- This plate closes the lower end of a cage in which a robot's leg slides up and down. All positions are from the leg's vertical axis.
- Through the middle passes a triangular column, 33 mm from axis to each flat and 59 mm to each corner. It must never touch.
- Three guide rods of 20 mm end on the plate's top, 53.5 mm out, opposite the column's flats. Each is held by an M8 screw from below.
- Three posts, 30 × 20 mm with the 30 side tangential, are welded on top, 124 mm out, opposite the column's corners.
- Toward the robot's middle, a shelf on the leg passes 143 mm from the axis.
- Load: about 4,500 N sideways through the rods when a wheel is held fast.
- Mud and spray; 40 a year.

The rods and posts alternate around the column, so the natural outline is a triangle with its corners cut off. It is laser cut from 15 mm S235, which costs no tooling at 40 a year and gives the sideways load a stiff ring to cross.

The corner flats lie 138 mm from the axis. That leaves 4 mm outside each post for a weld, and 5 mm to the passing shelf. The window follows the column with about 3.5 mm of clearance all round.

Each rod has a 9 mm hole for its M8 screw. Between that hole and the window 12 mm of metal remains, and the screw's head bears on a full face below.

The rods must stand parallel or the leg will bind, and welding the posts moves the plate. The three holes are therefore drilled after welding, in line with those in the cage's top plate.

Drilling alone does not make the rods parallel. A 9 mm hole leaves an M8 screw 0.5 mm of play each way, and a rod that is drawn down on a tilted face leans with it: 0.1 mm across its 20 mm foot becomes 2.2 mm at the top of its 444 mm. So each hole also gets a spot face on top, square to the hole and 22 mm across, which leaves 1 mm round the rod for the screw's play. It is 0.3 mm deep at the middle, and so cleans up a face that is out by up to 0.6 mm across it. A back-facing cutter, put on its bar inside the cage, does it from below in the same setting as the drilling. The rod stands 0.3 mm lower for it, and the shim at its upper end takes that up. The top plate's underside, where the shim bears, needs the same three spot faces; they are asked of that plate's designer. The screws are tightened last, with the leg on its rods and run up and down.

Bare S235 would rust in the mud and spray, so the cage is painted after the spot-facing and before the rods go in, with the rods' seats masked. The rod's foot and the cuff of its rubber bellows cover what stays bare.

The part in build123d (millimetres):

```python
"""Collar."""

from collections import namedtuple
from functools import cache
from build123d import *

Bore = namedtuple("Bore", "at along d depth kind fine", defaults=("drill", None))  # kind: drill, sink (with a chamfered mouth), ream or tap; fine: the pitch of a fine thread
Z = Vector(0, 0, 1)
BASE = (Align.CENTER, Align.CENTER, Align.MIN)
THIRDS = (0, 120, 240)
LEAD_IN = 0.5
CLEAR = {1.6: 1.8, 2: 2.4, 3: 3.4, 4: 4.5, 5: 5.5, 6: 6.6, 8: 9, 10: 11}


def turned(point, angle):
    return tuple(Vector(*point).rotate(Axis.Z, angle))[:2]


def down(points, top, d, depth=None, kind="drill"):
    """Holes from a face at z = top, right through unless a depth is given."""
    return [Bore((x, y, top), (0, 0, -1), d, depth or top, kind) for x, y in points]


COLUMN_IN = 28
COLUMN_T = 5
SEAT_DEPTH = 0.5
SEAT_R = COLUMN_IN + COLUMN_T - SEAT_DEPTH
BLOCK_AXIS = 21
ROD_R = SEAT_R + BLOCK_AXIS
COLLAR_T = 15
COLLAR_CORNER = (27, 138)
COLLAR_WINDOW = (6.5, 62)
ROD_SEAT = (22, 0.3)  # spot faces, cut after welding and drilling; they are masked when the cage is painted
ROD_AT = [turned((0, -ROD_R), a) for a in THIRDS]
COLLAR_HOLES = down(ROD_AT, COLLAR_T, CLEAR[8])


def frame(origin, z=Z, x=None):
    """A place: its origin, the way its z points, and the way its x points."""
    return Location(Plane(origin, x_dir=x, z_dir=z) if x is not None else Plane(origin, z_dir=z))


def drill(bores):
    """Cuts holes in the part that is being built."""
    for d, depth in {(b.d, b.depth) for b in bores}:
        with Locations(*[frame(Vector(b.at) - Vector(b.along), b.along) for b in bores if (b.d, b.depth) == (d, depth)]):
            Cylinder(d / 2, depth + 2, align=BASE, mode=Mode.SUBTRACT)
    for b in bores:
        if b.kind == "sink":
            lead_in(b.at, -Vector(b.along), b.d)


def lead_in(at, out, d):
    """Chamfers the mouth of a bore in the part that is being built."""
    with Locations(frame(at, -Vector(out))):
        Cone(d / 2 + LEAD_IN, d / 2 - LEAD_IN, 2 * LEAD_IN, align=BASE, mode=Mode.SUBTRACT)


def cut_triangle(corner):
    """A triangle with its three corners cut off."""
    return [turned((s * corner[0], corner[1]), a) for a in THIRDS for s in (1, -1)]


@cache
def make_collar():
    with BuildPart() as part:
        with BuildSketch() as outline:
            Polygon(*cut_triangle(COLLAR_CORNER), align=None)
            Polygon(*cut_triangle(COLLAR_WINDOW), align=None, mode=Mode.SUBTRACT)
            fillet(outline.vertices(), 3)
        extrude(amount=COLLAR_T)
        drill(COLLAR_HOLES)
        with Locations(*[(x, y, COLLAR_T - ROD_SEAT[1]) for x, y in ROD_AT]):
            Cylinder(ROD_SEAT[0] / 2, ROD_SEAT[1], align=BASE, mode=Mode.SUBTRACT)
    return part.part


result = make_collar()
```
